- Carries the battery, and up to 0.3 kg of payload strapped below, under a camera drone.
- Datum: centreline, with y = 0 at the rotors' centre; the nose points to -y.
- Hung from four posts with M2.5 threads at (±49, -68) and (±49, 27).
- Battery: 0.8 kg, 89 mm wide, y from -112 to 56, on two foam strips 2 mm thick near its flanks. Two pegs, 6 mm across and 3.8 mm long, point down at (±24, -17) and hold it lengthwise.
- Two straps, 10 mm wide, pass round battery and tray at y = -80 and -17 and must not slip along.
- Below: a power socket with M2.5 threads at (20, 49) and (27, 49).
- Above: two 2.4 GHz aerials on M4 studs at (±49.5, 50).
- Hard landing: three times the load. Outdoors. 600 a year.

With aerials standing on it, the tray should not conduct, so it is 2 mm phenolic laminate. Every feature is a cut straight through, and one routing job makes it.

The pegs reach 1.8 mm below the foam, so they sit in 6.3 mm holes without standing out underneath.

Two windows of 69 × 50 mm take out about 19 g and leave side rails 15 mm wide. In a hard landing each rail carries about 16 N, spread over the 95 mm between posts: 16 × 95 / 8 = 190 N mm. At a strap notch near mid-span the rail narrows to 12 mm, or 8 mm³, which gives 24 MPa.

Full beside a window the notches would weaken the rails more, so they lie almost wholly beside cross webs. They are cut in to the battery's flank, so the strap pulls tight on the battery, and their closed ends stop it creeping.

At the posts the edge swells to 53.5 mm from the centreline to give the holes enough material, and it widens again at the rear for the aerials.

CAD program (CadQuery, mm):

```python
"""Tray."""

import math
import cadquery as cq

M25_CLEAR = 2.7
M4_CLEAR = 4.2
PLATE_T = 2
PACK_W = 89
PEG_AT = (24, -17)
PEG_HOLE = 6.3
HANGER_X = 49
HANGER_Y = (-68, 27)
TRAY_W, TRAY_Y, TRAY_EAR, TRAY_WINDOW, TRAY_WINDOW_Y, TRAY_R = 99, (-90, 56), 4.5, (69, 50), (-48, 14), 3
STRAP_Y = (-80, PEG_AT[1])
STRAP_W = 10
MAIN_PLUG_AT = (10, 49)
MAIN_SCREW_X = (20, 27)
AERIAL_AT = (49.5, 50)


def both_sides(*points):
    return [(side * x, y) for x, y in points for side in (1, -1)]


HANGER_HOLES = both_sides(*((HANGER_X, y) for y in HANGER_Y))


def rounded_outline(corners):
    """A closed wire through corners (x, y, radius)."""
    points = [cq.Vector(x, y) for x, y, _ in corners]
    outline = cq.Workplane("XY")
    for k, (corner, (_, _, radius)) in enumerate(zip(points, corners)):
        back, on = (points[k - 1] - corner).normalized(), (points[(k + 1) % len(points)] - corner).normalized()
        half = math.acos(back.dot(on)) / 2
        run, sag = radius / math.tan(half), radius / math.sin(half) - radius
        start, middle, end = corner + back * run, corner + (back + on).normalized() * sag, corner + on * run
        outline = outline.lineTo(start.x, start.y) if k else outline.moveTo(start.x, start.y)
        outline = outline.threePointArc((middle.x, middle.y), (end.x, end.y))
    return outline.close()


def mirrored(corners):
    return [*corners, *((-x, y, r) for x, y, r in reversed(corners))]


half, waist, ear, (front, rear) = TRAY_W / 2, PACK_W / 2, HANGER_X + TRAY_EAR, TRAY_Y
notch, r = STRAP_W / 2 + 1.8, 1.6
flank = [(half, front, 1.5), (half, STRAP_Y[0] - notch, 1.5), (waist, STRAP_Y[0] - notch, r), (waist, STRAP_Y[0] + notch, r),
         (ear, STRAP_Y[0] + notch, TRAY_R), (ear, HANGER_Y[0] + 4, TRAY_R), (half, HANGER_Y[0] + 12, TRAY_R),
         (half, STRAP_Y[1] - notch, r), (waist, STRAP_Y[1] - notch, r), (waist, STRAP_Y[1] + notch, r), (half, STRAP_Y[1] + notch, r),
         (half, HANGER_Y[1] - 12, TRAY_R), (ear, HANGER_Y[1] - 4, TRAY_R), (ear + 1.5, rear, 5)]

windows = (
    cq.Workplane("XY")
    .pushPoints([(0, y) for y in TRAY_WINDOW_Y])
    .rect(*TRAY_WINDOW)
    .extrude(PLATE_T)
    .edges("|Z")
    .fillet(TRAY_R)
)

tray = (
    rounded_outline(mirrored(flank))
    .extrude(PLATE_T)
    .cut(windows)
    .faces(">Z").workplane(origin=(0, 0, 0))
    .pushPoints(HANGER_HOLES + [(x, MAIN_PLUG_AT[1]) for x in MAIN_SCREW_X])
    .hole(M25_CLEAR)
    .faces(">Z").workplane(origin=(0, 0, 0))
    .pushPoints(both_sides(AERIAL_AT))
    .hole(M4_CLEAR)
    .faces(">Z").workplane(origin=(0, 0, 0))
    .pushPoints(both_sides(PEG_AT))
    .hole(PEG_HOLE)
)

result = tray
```
